One or two arms of a tracked carrier's suspension swing on one fixed pin. Take the track's middle plane as the datum. The arms' plain bushes, 25 mm in bore, fill 30.1 mm either side of it, and a 4 mm thrust washer lies inboard of them. The pin is carried by a steel box rail with 4 mm walls, whose outer face is 85 mm inboard and whose inner face is 135 mm inboard. An end cap is held on by an M10 bolt that reaches 12 mm into the pin and carries a grease nipple.

The worst case, on the datum 134 mm below the pin and 120 mm ahead of it, is 3,700 N upward with 2,200 N inboard; the arm's stop adds 8,400 N forward, 17 mm outboard. Grease must reach both arms, 13 mm either side of the datum. Water and grit are constant. 1,600 a year.

Bending settles this pin. At the journal's inner end the level forces give 2,200 x 0.120 + 8,400 x 0.051 = 690 Nm, about 450 MPa in a 25 mm section; the upright moments partly cancel and add little. S355 would yield, so I choose 42CrMo4, quenched and tempered to yield at about 750 MPa, turned from bright bar and preheated for welding.

The root is 35 mm thick and runs through both rail walls, where it is welded. At the rail's face the moment grows to about 1,120 Nm, but the stress falls to about 265 MPa. The step between the two diameters seats the thrust washer. A sharp inner corner would raise the 450 MPa there about threefold, and repeated loads could crack the pin. A 2 mm radius keeps that to about 1.8 times. I ask the washer's designer for a 2.5 mm chamfer on the inboard edge of its bore, to clear the radius.

The journal is 24.96 mm and ends 30.3 mm outboard of the datum, which leaves the arms a little end play under the cap. An M10 thread 15 mm deep opens into an 8.5 mm bore. It stops short of the highly stressed step, and two 3 mm cross holes lead the grease out to the arms. At the inner hole the level forces still give 2,200 x 0.120 + 8,400 x 0.030 = 516 Nm, about 340 MPa at the pin's front and rear. So the holes are drilled along y, and the pin must be welded in with y upright, both holes facing up or down. There the upright moments give 2,200 x 0.134 - 3,700 x 0.013 = 247 Nm, about 160 MPa.

The part in FreeCAD (millimetres):

```python
"""Pivot pin."""

import FreeCAD as App
import Part
from FreeCAD import Vector

RAIL_X = 455
RAIL_W = 50
TRACK_X = 540
PIVOT_D = 25
PIN_ROOT = 35
PIVOT_HALF = 30.3
THRUST_T, PIVOT_TAP, GREASE_HOLE, GREASE_Z = 4, 15, 3, 13
STEP_R = 2  # the thrust washer's bore needs a 2.5 mm chamfer to clear it


def lathe_section(points):
    """Half section (diameter, z) in the XZ plane; a third number chamfers that corner."""
    corners = [Vector(p[0] / 2, 0, p[1]) for p in points]
    outline = []
    for i, p in enumerate(points):
        if len(p) > 2:
            for end in (corners[i - 1], corners[(i + 1) % len(corners)]):
                outline.append(corners[i] + (end - corners[i]).normalize() * p[2])
        else:
            outline.append(corners[i])
    return Part.Face(Part.makePolygon(outline + [outline[0]]))


def make_pivot_pin():
    """Grease comes in through the cap's bolt, and out between the two bushes of each arm."""
    foot, shoulder, journal = RAIL_X - RAIL_W - TRACK_X, -PIVOT_HALF - THRUST_T, PIVOT_D - 0.04  # 25 f7
    section = lathe_section([(0, foot), (PIN_ROOT, foot, 1), (PIN_ROOT, shoulder), (journal, shoulder), (journal, PIVOT_HALF, 1),
                             (10, PIVOT_HALF), (10, PIVOT_HALF - PIVOT_TAP), (8.5, PIVOT_HALF - PIVOT_TAP), (8.5, -GREASE_Z - 2), (0, -GREASE_Z - 3.5)])
    pin = section.revolve(Vector(0, 0, 0), Vector(0, 0, 1), 360)
    step = [e for e in pin.Edges if isinstance(e.Curve, Part.Circle)
            and abs(e.Curve.Radius - journal / 2) < 1e-4 and abs(e.Curve.Center.z - shoulder) < 1e-4]
    pin = pin.makeFillet(STEP_R, step)
    holes = [Part.makeCylinder(GREASE_HOLE / 2, PIVOT_D / 2, Vector(0, 0, z), Vector(0, 1, 0))
             for z in (-GREASE_Z, GREASE_Z)]  # y is upright in the rail
    return pin.cut(holes)


result = make_pivot_pin()
Part.show(result)
```
